- Closes the underside of a robot cleaner's wheel carrier and keeps the axle in when the robot is lifted or its parcel is dropped. Fitted once, by hand, from below.
- Axes: x along the axle, z up from the floor.
- Carrier: a box 22 × 22 mm at its mouth, z 6.2, narrowing by 0.6° a side to its top at 18.9. The walls are 1.6 mm.
- Axle: 3 mm, at z 11, in slots through the two x walls. The slots are 3.5 mm wide at the mouth.
- Wheels: inner faces at x ±11.3.
- All this turns in a round well of 42 mm, whose roof is at 23.5. The robot's underside is at 5.
- The cap should also cover the well in front of and behind the carrier, against hair.
- 100,000 a year.

The cap is a plate 22 mm wide, 0.3 mm clear of each wheel, and 38 mm long with round ends that follow the well 2 mm inside it. It is 1.2 mm thick and flush with the robot's underside. A 1.4 mm rim stiffens each end.

Two hooks, 8 mm wide, rise in front of and behind the carrier and catch over its top edge by 0.6 mm. Their catch faces are square, so a shock does not cam them open. Reaching for the top makes them long: 1.5 mm thick and 12.9 mm to the catch, they spring 0.74 mm at about 1.5 × 1.5 × 0.74 / 12.9² = 1 % strain, which ABS takes for one fitting.

A window under each hook lets mould steel form the catch from below, so no slide is needed. Two tongues fill the carrier's slots to just under the axle and hold it in its seats.

CAD program (CadQuery, mm):

```python
"""Turret cap."""

import math
import cadquery as cq

WALL = 1.6  # of the carrier
THIN = 1.4  # inner mouldings
RIB_DRAFT = 0.6  # degrees a side, on the hooks and the carrier
PLAY = 0.2  # running fits on the diameter, and slip fits a side
UNDER_Z = 5  # ground clearance
STEM_D = 3
STEM_RUNNING_BORE = 3.15
WHEEL_D = 22
AXLE_Z = WHEEL_D / 2
CARRIER_W, CARRIER_Z, CARRIER_ROOF_Z = 22, 6.2, 17.5
CAP_R, HOOK_W, HOOK_BARB, CATCH_Z = 19, 8, 0.6, CARRIER_ROOF_Z + THIN + PLAY


def lean(height, draft=RIB_DRAFT):
    return height * math.tan(math.radians(draft))


def level(z):
    return cq.Workplane("XY", origin=(0, 0, z))


hook_windows = (
    level(UNDER_Z)
    .pushPoints([(0, side * (CARRIER_W / 2 - 0.6)) for side in (-1, 1)])
    .rect(HOOK_W, 1.8)
    .extrude(CARRIER_Z - UNDER_Z)
)

face = CARRIER_W / 2 + 0.3
tip = CARRIER_W / 2 - lean(CATCH_Z - CARRIER_Z) - HOOK_BARB
hooks = (
    cq.Workplane("YZ")
    .polyline([
        (face, CARRIER_Z),
        (face + 1.5, CARRIER_Z),
        (face + 0.9, CATCH_Z + 2.6),
        (face - 0.1, CATCH_Z + 2.6),
        (tip, CATCH_Z + 0.5),
        (tip, CATCH_Z),
        (face - 0.2, CATCH_Z),
    ])
    .close()
    .extrude(HOOK_W, both=True)
    .mirror("XZ", union=True)
    .intersect(
        level(CARRIER_Z)
        .rect(HOOK_W, 2 * CAP_R)
        .extrude(CATCH_Z + 3 - CARRIER_Z, taper=RIB_DRAFT)
    )
)

tongues = (  # close the axle's slots
    level(CARRIER_Z)
    .pushPoints([(side * (CARRIER_W - WALL) / 2, 0) for side in (-1, 1)])
    .rect(THIN, STEM_D + 0.2)
    .extrude(AXLE_Z - STEM_RUNNING_BORE / 2 - CARRIER_Z, taper=2)
)

cap_height = CARRIER_Z + 2 - UNDER_Z
cap = (
    level(UNDER_Z)
    .circle(CAP_R)
    .extrude(cap_height)
    .intersect(level(UNDER_Z).rect(CARRIER_W, 2 * CAP_R + 2).extrude(cap_height))
    .cut(level(CARRIER_Z).circle(CAP_R - THIN).extrude(2))  # leaves a rim at each end
    .cut(hook_windows)
    .union(hooks)
    .union(tongues)
)

result = cap
```
